At each end of a slope mower's two rubber tracks, a free-running wheel turns the track round. Its axle is 88 mm above the ground, and the track under it is 26 mm thick; the wheel runs between two rows of guide horns 46 mm apart, over windows in the track that are 22 mm wide, and passes through a 54 mm wide slot in the frame. It turns on two sealed 6204 bearings (20 × 47 × 14) whose outer faces are 44 mm apart, carries up to 4.8 kN when the full track pull goes round it, and works in mud and water; 1,200 are needed a year.

The axle height less the track's thickness gives a radius of 62 mm. A rim 42 mm wide leaves 2 mm to the horns on each side and rests on 8.5 mm of track either side of the windows, inside its chamfers, so it doesn't drop into them.

I cast the wheel in iron in sand and turn only the tread, the hub's faces and the bearing seats. Turned from a solid disc, more than half the metal would become chips, and 1,200 a year easily repay a simple pattern.

The rim is 10 mm thick, the web 12 mm and the hub 60 mm in diameter. Rim and hub are drafted just under 3° either way from the web, so the mould parts at its middle. Five windows lighten the web and leave 14 mm spokes.

Each bearing is pressed into its own seat, 0.02 mm under size, against a shoulder between the two. They share the load at 2.4 kN each. The casting is powder coated with the seats masked.

The part in CadQuery (millimetres):

```python
"""Idler, lying flat: the origin is the wheel's centre, and its axle runs along z."""

from math import radians, tan
import cadquery as cq

BEARING = {6007: (35, 62, 14), 6202: (15, 35, 11), 6204: (20, 47, 14)}  # bore, outside, width
LEAD_IN = 0.5
SEAT_PRESS = 0.02
IDLER_R = 62
RIM_W = 42
RIM_T = 10
HUB_D = 60
HUB_W = 44
WEB_T = 12
IDLER_SPOKES = 5
DRAFT = 2


def revolved(upper):
    """A solid of revolution about z, from the upper half of a section that is mirrored below."""
    lower = [(r, -z) for r, z in upper[::-1]]
    return cq.Workplane("XZ").polyline(upper + lower).close().revolve(360, (0, 0, 0), (0, 1, 0))


def bearing_bores(width, number):
    """Two N7 seats with a shoulder for the outer rings between them."""
    outside, wide = BEARING[number][1] - SEAT_PRESS, BEARING[number][2]
    seat = [(outside / 2 + LEAD_IN, width / 2), (outside / 2, width / 2 - LEAD_IN), (outside / 2, width / 2 - wide), (outside / 2 - 3, width / 2 - wide)]
    return revolved([(0, width / 2), *seat])


def wheel_casting(radius, spokes):
    """Rim, web and hub, drafted from the middle."""
    lean = lambda height: height * tan(radians(DRAFT))
    hub, rim = HUB_W / 2, RIM_W / 2
    rim_inside = radius - RIM_T + lean(rim)
    upper = [(radius, rim), (rim_inside, rim), (radius - RIM_T, WEB_T / 2), (HUB_D / 2, WEB_T / 2), (HUB_D / 2 - lean(hub), hub), (0, hub)]
    wheel = (
        revolved(upper[::-1])
        .edges(cq.selectors.BoxSelector((-1, -1, -WEB_T / 2 - 1), (1, 1, WEB_T / 2 + 1)))
        .filter(lambda e: e.geomType() == "CIRCLE")
        .fillet(3)
        .edges("%CIRCLE")
        .filter(lambda e: abs(e.radius() - rim_inside) < 0.01)
        .fillet(1.5)
    )
    windows = (
        cq.Sketch()
        .circle(radius - RIM_T - 3.5)
        .circle(HUB_D / 2 + 3.5, mode="s")
        .parray(radius / 2, 0, 360, spokes)
        .rect(radius, 14, mode="s")
        .reset()
        .vertices()
        .fillet(5)
    )
    return wheel.cut(cq.Workplane("XY").placeSketch(windows).extrude(WEB_T, both=True, taper=-DRAFT))


result = (
    wheel_casting(IDLER_R, IDLER_SPOKES)
    .edges("%CIRCLE")
    .filter(lambda e: abs(e.radius() - IDLER_R) < 0.01)
    .chamfer(1.5)
    .cut(bearing_bores(HUB_W, 6204))
)
```
